The housing of a small DC motor holds a ring magnet 29.8 mm across, from 3 to 13 mm behind its front face, and returns the magnet's flux. A 5.53 mm bearing is pressed into the centre of the front, and two M2 screws, 12 mm from the axis at 135° and 315°, enter 1.8 mm from outside. The open rim, 18 mm behind the front face, seats an end cap with a 29.96 mm skirt; the cap is held through four pockets, 3.4 mm wide, at 22° to each side of 0° and 180°, whose bearing faces lie 2 mm inside the rim. The outside must stay within 35 mm, the can must be clocked for closing and magnetising, and 100,000 are made a year.

A cup that carries flux and is made in this number is best drawn from steel sheet. I use galvanised DX51D, 1 mm thick, blanked, drawn twice, trimmed and pierced.

The bore is 30 mm: 0.1 mm all round the magnet for glue, and 0.02 mm round the cap's skirt. The outside is 32 mm. The inner corner has a 2 mm radius, which ends where the magnet begins.

One sheet thickness is too short for an M2 thread. The two screw holes are extruded inward into collars 0.8 mm high, which gives the full 1.8 mm. The 5.5 mm centre hole is 0.03 mm tight on the bearing.

Four tabs of the rim, 1.6 mm wide, are turned in over the pockets' faces once the cap is seated, so the cap needs no screws. A 2 mm hole, 8 mm from the axis at 45°, clocks the can in both jigs. How near the wall comes to magnetic saturation is to be tested.

The model, in CadQuery:

```python
"""Can. Four tabs of the rim are turned in over the end cap."""

import math
import cadquery as cq

ON_FLOOR = (True, True, False)


def polar(radius, angle, about=(0, 0)):
    return (about[0] + radius * math.cos(math.radians(angle)), about[1] + radius * math.sin(math.radians(angle)))


SCREW_THREAD = 2
MOTOR_BUSH_SEAT = 5.5
CAN_D = 32
CAN_L = 18
CAN_T, CAN_CORNER = 1, 2  # wall and inner corner radius
CAN_BORE = CAN_D - 2 * CAN_T
MOTOR_HOLES = [polar(12, angle) for angle in (135, 315)]
CAN_BURR_D, CAN_BURR_H = 2.7, 0.8  # extruded collars of these two threads
JIG_HOLE_AT, JIG_HOLE_D = polar(8, 45), 2  # clocks the can for staking and magnetising
STAKE_ANGLES = [side + way * 22 for side in (0, 180) for way in (-1, 1)]
STAKE_W, STAKE_L = 1.6, 1


def drawn_can():
    """The can before its rim is staked; z = 0 on its front face."""
    corner = CAN_CORNER + CAN_T
    return (
        cq.Workplane("XZ")
        .moveTo(0, 0)
        .lineTo(CAN_D / 2 - corner, 0)
        .tangentArcPoint((CAN_D / 2, -corner), relative=False)
        .lineTo(CAN_D / 2, -CAN_L)
        .lineTo(CAN_BORE / 2, -CAN_L)
        .lineTo(CAN_BORE / 2, -CAN_T - CAN_CORNER)
        .tangentArcPoint((CAN_BORE / 2 - CAN_CORNER, -CAN_T), relative=False)
        .lineTo(0, -CAN_T)
        .close()
        .revolve(360, (0, 0), (0, 1))
        .copyWorkplane(cq.Workplane("XY", origin=(0, 0, -CAN_T)))
        .pushPoints(MOTOR_HOLES)
        .circle(CAN_BURR_D / 2)
        .extrude(-CAN_BURR_H)
        .copyWorkplane(cq.Workplane("XY"))
        .pushPoints([(0, 0)])
        .hole(MOTOR_BUSH_SEAT)
        .pushPoints(MOTOR_HOLES)
        .hole(SCREW_THREAD)
        .pushPoints([JIG_HOLE_AT])
        .hole(JIG_HOLE_D)
    )


can = drawn_can()
notch = cq.Workplane("XY").box(4 * CAN_T, STAKE_W, STAKE_L, centered=ON_FLOOR).translate((CAN_BORE / 2, 0, -CAN_L))
tab = (
    cq.Workplane("XY")
    .box(1.5 * STAKE_L, STAKE_W, CAN_T, centered=ON_FLOOR)
    .translate((CAN_BORE / 2 - STAKE_L / 4, 0, STAKE_L - CAN_L))
)
for angle in STAKE_ANGLES:
    can = can.cut(notch.rotate((0, 0, 0), (0, 0, 1), angle))
    can = can.union(tab.rotate((0, 0, 0), (0, 0, 1), angle))

result = can
```
